This part joins a robot arm's forearm tube to the bearing about which the forearm rolls; 200 a year, indoor use. Take the bearing's front face as zero and its axis as centre. The turning inner ring reaches 27 mm diameter, and the fixed ring round it, 52 mm across, is flush with it and must not be rubbed; four M3 screws on a 16 mm circle, at 45° to the tube's sides, pass through the inner ring into threads behind. The tube is a 20 x 40 mm slotted aluminium profile, up to 0.15 mm oversize a side, centred on the axis; it may start up to 8 mm from the face and takes M3 slot nuts in its two narrow sides. The joint must hold 8 N m of bending in any direction when the elbow stalls.

Bending has to pass from a rectangular tube to a ring only 27 mm wide, so I use a deep pocket on a stiff floor, milled from 6061 and anodised.

A boss 24 mm across and 0.7 mm high touches only the inner ring and lifts the rest clear of the fixed one. The floor is 4 mm thick through the boss, and its four screws are countersunk so the tube can stand on it.

The pocket is 40.3 x 20.3 mm and 30 mm deep. Reliefs at its corners clear the tube's edges and leave the corners open, so the four walls join only at the floor. The two side walls alone, 18 mm high and 2.4 mm at their thinnest, see 8000 / (2 × 2.4 × 18² / 6) = 31 MPa, far below yield. The floor works harder: beside each side wall it is 18 mm wide and 3.3 mm thick, and takes half the moment as twist, 4000 / (0.29 × 18 × 3.3²) = 70 MPa of shear, still under half of the 160 MPa or so at which 6061-T6 yields in shear. Two screws in each side wall, 14 mm apart, clamp the tube. The wide walls also have windows and spare holes.

The part in CadQuery (millimetres):

```python
"""Forearm root. The bearing's front face is at z = 80.5; the tube leaves toward +z, its 40 mm width along x."""

import cadquery as cq

CLEAR = {2: 2.2, 3: 3.2, 4: 4.3}
SINK = {2: 4.48, 3: 6.72, 4: 8.96}  # ISO 10642 heads
LEAD_IN = 0.4
SOCKET_CORNER, SOCKET_RELIEF_D, SOCKET_RELIEF_AT = 3.2, 4, (18.6, 8.6)
BEAM_W = 40
BEAM_H = 20
BEAM_PLAY = 0.15  # a side, for the extrusion's tolerance
ROLLER_T = 8
ROLLER_FROM = 72.5
ROLLER_INNER_R = 8
ROLL_HUB_D = 24
ROOT_W, ROOT_H, ROOT_SIDE_H, ROOT_LID_W, ROOT_FLOOR, ROOT_TOP = 46, 25, 18, 37, 84.5, 114.5
ROOT_BOSS_H = 0.7
ROOT_SCREWS = (94.5, 108.5)
ROOT_WINDOWS, ROOT_HOLES = [(0, 102.5, 7.5, 11), (10.5, 96, 6.5, 10)], [(-9.7, 96), (-9.7, 109)]
BEAM_ROOM = (BEAM_W + 2 * BEAM_PLAY, BEAM_H + 2 * BEAM_PLAY)
ROLLER_TO = ROLLER_FROM + ROLLER_T


def at_height(z):
    return cq.Workplane("XY", origin=(0, 0, z))


def beam_room(z0, z1):
    """The milled pocket that takes a profile's end, with the chamfer round its mouth."""
    room = cq.Sketch().rect(*BEAM_ROOM).vertices().fillet(SOCKET_CORNER)
    pocket = at_height(z0).placeSketch(room).extrude(z1 - z0)
    reliefs = (
        at_height(z0)
        .rect(2 * SOCKET_RELIEF_AT[0], 2 * SOCKET_RELIEF_AT[1], forConstruction=True)
        .vertices()
        .circle(SOCKET_RELIEF_D / 2)
        .extrude(z1 - z0)
    )
    lead_in = at_height(z1 - LEAD_IN).placeSketch(room).extrude(LEAD_IN, taper=-45)
    return pocket.union(reliefs).union(lead_in)


def root_window(x, z, w, h):
    return (
        cq.Workplane("XZ", origin=(x, 0, z))
        .rect(w, h)
        .extrude(ROOT_H, both=True)
        .edges("|Y")
        .fillet(1.6)
    )


body_from = ROLLER_TO + ROOT_BOSS_H
root = (
    at_height(body_from)
    .rect(ROOT_W, ROOT_SIDE_H)
    .extrude(ROOT_TOP - body_from)
    .union(at_height(body_from).rect(ROOT_LID_W, ROOT_H).extrude(ROOT_TOP - body_from))
    .union(at_height(ROLLER_TO).circle(ROLL_HUB_D / 2).extrude(ROOT_BOSS_H))
    .cut(beam_room(ROOT_FLOOR, ROOT_TOP))
)

for window in ROOT_WINDOWS:
    root = root.cut(root_window(*window))

root = root.cut(
    cq.Workplane("XZ").pushPoints(ROOT_HOLES).circle(CLEAR[3] / 2).extrude(ROOT_H, both=True)
)
root = root.cut(
    cq.Workplane("YZ")
    .pushPoints([(0, z) for z in ROOT_SCREWS])
    .circle(CLEAR[3] / 2)
    .extrude(ROOT_W, both=True)
)

result = (
    root.copyWorkplane(at_height(ROOT_FLOOR))
    .polarArray(ROLLER_INNER_R, 45, 360, 4)
    .cskHole(CLEAR[3], SINK[3], 90, depth=ROOT_FLOOR - ROLLER_TO)
)
```
